Two forearm crutches a year go with a walking exoskeleton, and this is the upper half of their shaft. A lower tube of 26 mm slides inside it and carries a spring button of 8 mm, which sets the height. The lower tube reaches 41 mm above its button and should overlap by 300 mm or more when the crutch is longest. We want steps of 30 mm or less, and at least 200 mm of adjustment on the plain crutch. On the other, a box covers the tube from 416 mm above its lower end, and 90 mm will do. The grip and forearm cuff are one head, bonded over the top 119 mm and bored to suit. In the crutch with the box a 2 mm signal wire enters the tube 478.5 mm above its lower end, through a grommet for an 8.3 mm hole, and leaves it for the grip, 24 mm below the top. An 8 mm pin from the box, 453 mm above the lower end, keeps the lower tube off the wire. Man and machine weigh 120 kg; allow half of that on one crutch.

Drawn 6061 tube of 30 x 1.5 mm has a 27 mm bore, so the 26 mm tube slides in it without sticking. It's a stock size and only needs sawing to 680 mm, drilling in a jig and painting.

Ten holes of 8.3 mm stand 25.5 apart, which gives nine steps and 229.5 mm of adjustment on the plain crutch. Five of them lie below the other crutch's box and give 102 mm there. The first is 300 mm from the lower end, so the tubes overlap by 341 mm at the longest setting. That puts the seventh at 453 mm and the eighth at 478.5 mm, where the box's pin and the wire need them. The holes go through one wall only, as the button is single, and the far wall stays whole.

Half of 120 kg is 590 N. On the button's edge that's 590 / (8 × 1.5) = 49 MPa, low for this alloy. An eleventh hole, 24 mm below the top, lets the wire out to the grip. I drill it in both tubes, since the head covers it on the plain crutch and one part then serves for both.

The model, in build123d:

```python
"""Crutch upper tube.

Z is the height above the floor at the longest setting; the tube's lower end is at 404.
"""

from build123d import *

UPPER_TUBE = (30, 1.5, 404, 1084)
CRUTCH_HOLE_Z = 704
CRUTCH_HOLE_STEP = 25.5
CRUTCH_HOLES = 10
CRUTCH_HOLE_D = 8.3
GRIP_Z = 1063
LOW = (Align.CENTER, Align.CENTER, Align.MIN)
CUT = Mode.SUBTRACT
ALONG_Y = Plane.ZX


def posts(points, d, z0, z1, mode=Mode.ADD, on=Plane.XY):
    with Locations(*[on.location * Pos(x, y, min(z0, z1)) for x, y in points]):
        Cylinder(d / 2, abs(z1 - z0), align=LOW, mode=mode)


def holes(points, d, z0, z1, on=Plane.XY):
    posts(points, d, z0, z1, CUT, on)


def ring(bore, outside, z0, z1):
    with BuildPart() as piece:
        posts([(0, 0)], outside, z0, z1)
        holes([(0, 0)], bore, z0, z1)
    return piece.part


CRUTCH_HOLE_HEIGHTS = [CRUTCH_HOLE_Z + k * CRUTCH_HOLE_STEP for k in range(CRUTCH_HOLES)]
CHANNEL_Z = GRIP_Z - 3  # where the wire leaves the tube for the grip
size = UPPER_TUBE
heights = [*CRUTCH_HOLE_HEIGHTS, CHANNEL_Z]

d, wall, z0, z1 = size
with BuildPart() as tube:
    add(ring(d - 2 * wall, d, z0, z1))
    holes([(z, 0) for z in heights], CRUTCH_HOLE_D, -d, 0, ALONG_Y)

result = tube.part
```
